Two small air cylinders work side by side on a test fixture, each pressing one trigger of a gun. They need a common support that keeps them parallel and at the right height.

Datum: the base plate, midway between the cylinders and midway along them; y points the way they push. Each body is 20 wide, 32 high and 55 long, standing on edge. The axes lie at x ±11.5, 40 above the plate. M4 screws pass down through each body in two holes 12 apart, 7 behind its front end, and come out 8 mm below it.

Each cylinder pushes with 100 N, and the reaction comes back here. The 12 mm plate has 4 mm dowels, 6 proud, at (-14,-17) and (14,9), and clearance holes for M5 at (0,-17) and (0,9), reached from below. We need 20 a year for a dry workshop.

The axes are 40 up and half a body is 16, so the riser is 24 high. It is one 6061 block, 44 × 55, milled and anodised.

The two bodies cover 43 of its 44 mm, so screws put in from above would be out of reach once the cylinders are on. M5 screws come up from below into threads 10 deep. Both cylinders together pull back with 200 N at 40 mm, or 8 N·m. If the front screw alone held that, 36.5 mm from the block's rear edge, it would carry about 220 N, which is little for an M5.

Screws alone would leave each cylinder free to skew in its clearance holes. The bodies stand 3 mm apart, so a rib 2.95 wide and 2.5 high runs between them; both are squeezed against it while they are screwed down. It is 36 long, with a 0.4 mm chamfer to lead them on. Four M4 threads at y 20.5 take the cylinder screws, and two reamed holes fit the dowels.

CAD program (build123d, mm):

```python
"""Pusher riser."""

import math
from build123d import *

PITCH = {3: 0.5, 4: 0.7, 5: 0.8, 8: 1.25}
TAP_DRILL = {3: 2.5, 4: 3.3, 5: 4.2, 8: 6.8}
POINT = 140  # drill point
LEAD_IN = 0.5
DOWEL_SLIP = 4.03
DOWEL_PILOT = 3.8
DOWEL_REAM, DOWEL_DRILL = 7, 8  # depths in the block
CYL_W = 20
CYL_DEAD = 30
CYL_HOLE_END = 7
CYL_EDGE_HOLES = 12
RIB_H, RIB_PLAY, RIB_LEAD_IN = 2.5, 0.05, 0.4  # the rib sets both cylinders in line
PUSHER_STROKE = 25
PUSHER_PITCH = 23
PUSHER_RISER_W, PUSHER_RISER_H = 44, 24
PUSHER_RISER_L = CYL_DEAD + PUSHER_STROKE
PUSHER_RISER_SCREWS, PUSHER_RISER_DOWELS = [(0, -17), (0, 9)], [(-14, -17), (14, 9)]  # from below
PUSHER_RISER_TAPS = [(a * PUSHER_PITCH / 2 + b * CYL_EDGE_HOLES / 2, PUSHER_RISER_L / 2 - CYL_HOLE_END) for a in (-1, 1) for b in (-1, 1)]
PUSHER_RIB = (-22, 14)  # its ends; both cylinders are squeezed against it and screwed down
RISER_TAP = 10
HIGH = (Align.CENTER, Align.CENTER, Align.MAX)
CUT = Mode.SUBTRACT
FLIP = Rot(180, 0, 0)


def outline(points):
    """A face through corners (x, y) or (x, y, radius)."""
    with BuildSketch(mode=Mode.PRIVATE) as sketch:
        with BuildLine():
            Polyline(*[p[:2] for p in points], close=True)
        make_face()
        for x, y, r in (p for p in points if len(p) > 2):
            fillet(sketch.vertices().sort_by_distance((x, y, 0))[0], r)
    face = sketch.sketch.face()
    return face if face.normal_at().Z > 0 else -face


def rectangle(x0, x1, y0, y1, r=0):
    return [(x, y, r) if r else (x, y) for x, y in ((x0, y0), (x1, y0), (x1, y1), (x0, y1))]


def cut_corners(length, width, corner):
    """A centred rectangle with its corners cut at 45 degrees."""
    x, y, c = length / 2, width / 2, corner
    return [(c - x, -y), (x - c, -y), (x, c - y), (x, y - c), (x - c, y), (c - x, y), (-x, y - c), (-x, c - y)]


def down(points, z):
    """Places for holes that go down from height z."""
    return Locations(*[Pos(x, y, z) for x, y in points])


def up(points, z=0):
    """Places for holes that go up from height z."""
    return Locations(*[Pos(x, y, z) * FLIP for x, y in points])


def sunk(d, depth):
    Cylinder(d / 2, depth, align=HIGH, mode=CUT)


def drilled(d, depth):
    sunk(d, depth)
    with Locations((0, 0, -depth)):
        Cone(0, d / 2, d / 2 / math.tan(math.radians(POINT / 2)), align=HIGH, mode=CUT)


def lead_in(d, size=LEAD_IN):
    Cone(d / 2, d / 2 + size, size, align=HIGH, mode=CUT)


def tapped(d, thread, depth=None):
    drilled(TAP_DRILL[d], depth or thread + 3 * PITCH[d])
    sunk(d, thread)


def dowel_holes(points):
    with up(points):
        drilled(DOWEL_PILOT, DOWEL_DRILL)
        sunk(DOWEL_SLIP, DOWEL_REAM)
        lead_in(DOWEL_SLIP)


def rib(corners, z):
    """A locating rib on the face at height z, with its lead-in."""
    top = extrude(Pos(0, 0, z) * outline(corners), RIB_H)
    chamfer(top.edges().group_by(Axis.Z)[-1], RIB_LEAD_IN)


PUSHER_RISER_OUTLINE = cut_corners(PUSHER_RISER_W, PUSHER_RISER_L, 1)
PUSHER_RIB_W = PUSHER_PITCH - CYL_W - RIB_PLAY
PUSHER_RIB_OUTLINE = rectangle(-PUSHER_RIB_W / 2, PUSHER_RIB_W / 2, *PUSHER_RIB)

with BuildPart() as riser:
    extrude(outline(PUSHER_RISER_OUTLINE), PUSHER_RISER_H)
    rib(PUSHER_RIB_OUTLINE, PUSHER_RISER_H)
    with down(PUSHER_RISER_TAPS, PUSHER_RISER_H):
        tapped(4, RISER_TAP)
    with up(PUSHER_RISER_SCREWS):
        tapped(5, RISER_TAP)
    dowel_holes(PUSHER_RISER_DOWELS)

result = riser.part
```
